- Closes a removable sleeve guard round an alternator belt from below and behind.
- Datum: rear edge of the alternator shelf's underside, on the sleeve's middle plane. Rearward, up, and left towards the engine.
- Shelf: steel, lies ahead of the datum.
- Engine deck: steel, top face 85 down.
- Belt: lowest run 8.7 up.
- Sleeve: 34 mm wide inside, 37 outside; its side walls end 4 up. The left one stops 224 rearward, where the crankcase takes over. The right one has an opening for a clutch, from 245 to 410 rearward and up to 136 up, and behind that it ends 90 up.
- Its rear flange has its front face 446.5 rearward, from 117 to 147 up, with an M6 screw at 129 up, put in from behind.
- Crankcase: 26 mm to the left; ends 424 rearward at the floor and 429 at the sleeve's top.
- Clutch: its coil stands still in the sleeve's opening. It is 124 across, centred 70 up, ends 380 rearward, and is set with the engine, up to 7 forward or 26 back. Its arm runs on to 410 rearward at 56 to 84 up, and a 20 mm bush joins the arm's end to the crankcase.
- The sleeve weighs 1.2 kg and shakes with the engine.
- This part stays on the machine. 150 a year.

The tray stays when the sleeve comes off, so it can be welded in, and then the sleeve needs only one screw point on it. I cut it from 3 mm S235 and fold it three times.

The floor's top is level with the shelf's underside and laps 16 mm beneath it for the weld. That keeps the full 8.7 mm to the belt. The floor is 43 mm wide, a little more than the sleeve, so the gap under the side walls isn't open straight down; 5 mm remain to the crankcase.

At the rear the sheet turns up 141 mm as a back wall. It is 31 mm wide at the fold, 1 mm less on the right and 2 mm less on the left than the sleeve's inside. Only the right side wall reaches it, above 90 mm. A clinch nut at 129 mm takes the screw, as nobody can hold a loose nut inside.

A floor and a plain back wall alone leave the right side open round the clutch. Behind the clutch the gap is 63 mm long and 90 mm high, and ahead of it, under the coil's curve, a 32 mm ball passes. On the left, 14 to 19 mm stay open between the crankcase and such a wall. Fingers can reach the belt at all three.

So the right side needs a plate that is set with the engine. It can't be one piece with a welded tray, so I ask the sleeve's designer for it: 1.5 mm S235, 1 mm outside the sleeve, from 196 to 460 mm rearward and up to 147 mm, which covers the whole opening. A 132 mm hole, centred 318 mm rearward and 70 mm up, leaves 4 mm round the coil. It runs on rearward as a slot 24 mm wide, to 90 mm from the coil's centre, for the head of the arm's bolt; the arm closes that from behind. The hole comes within 1 mm of the plate's fold, so its edge may bulge a little there; the 4 mm allow for that.

The tray carries the plate on two ears of its floor, each with a clinch nut for an M6 x 10 screw and washer, 31 mm to the right and 233 and 420 mm rearward. The plate's foot folds out over them to 40 mm to the right. It is to be slotted 26 mm each way along the belt, and at both ends of the clutch's range the plate then still laps the opening by 6 mm or more. It goes on over the clutch, before the clutch's own belts. Without it fingers can still reach the belt from the right, so the engine mustn't run until it is on.

On the left the back wall runs out to the floor's edge from 4 mm up, and folds 30 mm forward. That takes it past the crankcase's edge even with the engine 7 mm forward, and 5 mm beside it. A 28 mm notch clears the arm's bush. One of the crankcase's bolt lugs stands behind the notch, and leaves slits of 6 mm at most.

A 60 mm wide leg folds down on the side away from the engine and is welded to the deck, so the long floor doesn't hang from the shelf alone.

The part in CadQuery (millimetres):

```python
"""Guard tray. Closes the charging belt's guard below and behind. It laps under the shelf, and its leg is welded to the deck.
Two ears carry the side plate, which is a piece of its own.

x runs left, y rearward and z up, from the machine's origin; the brief's datum lies at x = -96, y = -538, z = 405."""

import math

import cadquery as cq

CRANK = (-220, 475)
CLINCH = {4: (5.4, 7.9, 2), 6: (8.7, 11, 4)}  # self-clinching nuts: hole, body, height
DECK_Z = 320
SHELF_Z = 410
SHELF_T = 5
SHELF_Y = (-696, -538)
GUARD_T = 1.5
CHARGING_GUARD_X = (-113, -79)  # inside; the guard is a close sleeve round the charging belt
CHARGING_GUARD = [(-90, 522), (-90, 552), (CRANK[0], 552), (-600, 514), (-620, 494)]
CHARGING_GUARD_MIDDLE = sum(CHARGING_GUARD_X) / 2
CHARGING_SCREW_Z = 534
TRAY_X, TRAY_T, TRAY_Z, TRAY_LAP = (-118, -75), 3, SHELF_Z - SHELF_T, 16
TRAY_LEG_Y, TRAY_BACK = (-200, -140), CHARGING_GUARD[0][0] - GUARD_T
CHARGING_GUARD_GAP = 4  # to the tray and the clutch
ENGINE_SLIDE = 26  # back, with the clutch
CLUTCH_ARM, CLUTCH_BUSH_D = 78, 20
TRAY_HOOK = 30  # of the back wall, forward past the crankcase's edge
SIDE_SCREWS, SIDE_EAR = [(TRAY_X[0] - 9, -305), (TRAY_X[0] - 9, -118)], 9  # the ears reach so far beyond their screws


def folded(plane, corner, u, v, width, t=TRAY_T):
    """A sheet with one square bend. Its legs run u and v along the plane's axes from the outside corner; the inside radius is t."""
    tu, tv = math.copysign(t, u), math.copysign(t, v)
    return (
        cq.Workplane(plane, origin=corner)
        .moveTo(u, 0)
        .lineTo(2 * tu, 0)
        .tangentArcPoint((0, 2 * tv), relative=False)
        .lineTo(0, v)
        .lineTo(tu, v)
        .lineTo(tu, 2 * tv)
        .tangentArcPoint((2 * tu, tv), relative=False)
        .lineTo(u, tv)
        .close()
        .extrude(width)
    )


def block(xs, ys, zs, r):
    """A block between pairs of limits, with its upright edges rounded."""
    return (
        cq.Workplane("XY")
        .box(xs[1] - xs[0], ys[1] - ys[0], zs[1] - zs[0], centered=False)
        .edges("|Z")
        .fillet(r)
        .translate((xs[0], ys[0], zs[0]))
    )


front, back, top = SHELF_Y[1] - TRAY_LAP, TRAY_BACK - TRAY_T, CHARGING_GUARD[1][1] - 4 * GUARD_T
floor = (TRAY_Z - TRAY_T, TRAY_Z)

tray = folded(
    "YZ",
    (CHARGING_GUARD_X[0] + 1, TRAY_BACK, floor[0]),
    front - TRAY_BACK,
    top - floor[0],
    TRAY_X[1] - 2 * TRAY_T - CHARGING_GUARD_X[0] - 1,  # as far as the bend of the hook
)
tray = tray.union(block(TRAY_X, (front, back - 3 * TRAY_T), floor, 3))

leg = folded(
    "XZ",
    (TRAY_X[0] - 3 * TRAY_T, TRAY_LEG_Y[0], TRAY_Z),
    3 * TRAY_T,
    DECK_Z - TRAY_Z,
    TRAY_LEG_Y[0] - TRAY_LEG_Y[1],
)
tray = tray.union(leg)

# the back wall hooks forward beside the crankcase
hook = folded(
    "XY",
    (TRAY_X[1], TRAY_BACK, TRAY_Z + CHARGING_GUARD_GAP),
    CHARGING_GUARD_MIDDLE - TRAY_X[1],
    -TRAY_HOOK,
    top - TRAY_Z - CHARGING_GUARD_GAP,
)
tray = tray.union(hook)

# notch for the arm's bush
notch = (
    cq.Workplane("YZ", origin=(TRAY_X[1], CRANK[0] + CLUTCH_ARM + ENGINE_SLIDE, CRANK[1]))
    .circle(CLUTCH_BUSH_D / 2 + CHARGING_GUARD_GAP)
    .extrude(-TRAY_T)
)
tray = tray.cut(notch)

for x, y in SIDE_SCREWS:  # ears for the side plate's foot
    tray = tray.union(block((x - SIDE_EAR, TRAY_X[0] + 9), (y - 11, y + 11), floor, 3))

side_holes = (
    cq.Workplane("XY", origin=(0, 0, TRAY_Z))
    .pushPoints(SIDE_SCREWS)
    .circle(CLINCH[6][0] / 2)
    .extrude(-TRAY_T)
)
back_hole = (
    cq.Workplane("XZ", origin=(CHARGING_GUARD_MIDDLE, back, CHARGING_SCREW_Z))
    .circle(CLINCH[6][0] / 2)
    .extrude(-TRAY_T)
)

result = tray.cut(side_holes).cut(back_hole)
```
